Please design the lid of a spring-loaded air cylinder that drives a process valve. The cylinder is closed in a press against its spring and never opened again.

Datum is the cylinder's upper end, 118 mm bore and 129 mm outside, in 304. The main spring, 114 mm outside and 91 mm inside, bears on the lid at -2.5 with 2.6 kN at rest and 4.4 kN at full stroke. There the piston's hub, 38 mm across, must stop at -10. With air at 8 bar the piston pushes with 8.1 kN in all.

On top, an adapter for the control unit screws in with an M30 x 1.5 stud 12 mm long; its shoulder rests at +3. The piston's rod passes up through it, and the spring room breathes through it too.

The outside is hosed with cleaning agents. We make 800 a year.

The lid has to centre itself under the press and then take a weld, so it is turned from a slice of 304 bar, the cylinder's own material.

Its 129 mm rim is 3 mm thick and lies on the cylinder's end, flush outside, where a laser can follow the joint. Below it a 2.5 mm spigot fits the bore with 0.03 mm play all round and holds the lid central.

The spring bears on the spigot's face. Inside it a 90 mm nose, 0.5 mm smaller in radius than the spring, keeps the coil in place. The nose reaches down to -10 and so is also the piston's stop, which takes 8.1 - 4.4 = 3.7 kN at 8 bar.

That makes the middle 13 mm thick, threaded M30 x 1.5 right through. The adapter's 12 mm stud ends 1 mm short of the stop face, so the hub strikes the lid and never the adapter. Rod and breathing air use the same opening, and no other hole is needed.

The part in OpenSCAD (millimetres):

```openscad
// Cylinder head, drawn in place: the cylinder's upper end, the datum, lies at z = ACT_H - ACT_LID = 200.

$fn = 192;

EDGE = 0.5;
SPIGOT_PLAY = 0.03;
ACT_R = 64.5;
ACT_H = 203;
ACT_HEAD = 5.5;
ACT_LID = 3;
ACT_NOSE = 7.5;
ACT_BORE = 59;
SPRING_PILOT = 45;
ADAPTER_LOWER = 15;

// Outward under a cylinder's head: the nose that centres the spring and stops the piston, the spring's seat, the spigot.
function head_underside(r, bore, nose_r, nose, seat, rim) =
    let (land = bore - SPIGOT_PLAY)
    [
        [nose_r - EDGE, seat - nose],
        [nose_r, seat - nose + EDGE],
        [nose_r, seat],
        [land - EDGE, seat],
        [land, seat + EDGE],
        [land, rim],
        [r, rim]
    ];

seat = ACT_H - ACT_HEAD;

module head() {
    rotate_extrude()
        polygon(concat(
            [[ADAPTER_LOWER, seat - ACT_NOSE]],
            head_underside(ACT_R, ACT_BORE, SPRING_PILOT, ACT_NOSE, seat, ACT_H - ACT_LID),
            [[ACT_R, ACT_H - 1], [ACT_R - 1, ACT_H], [ADAPTER_LOWER, ACT_H]]
        ));
}

head();
```
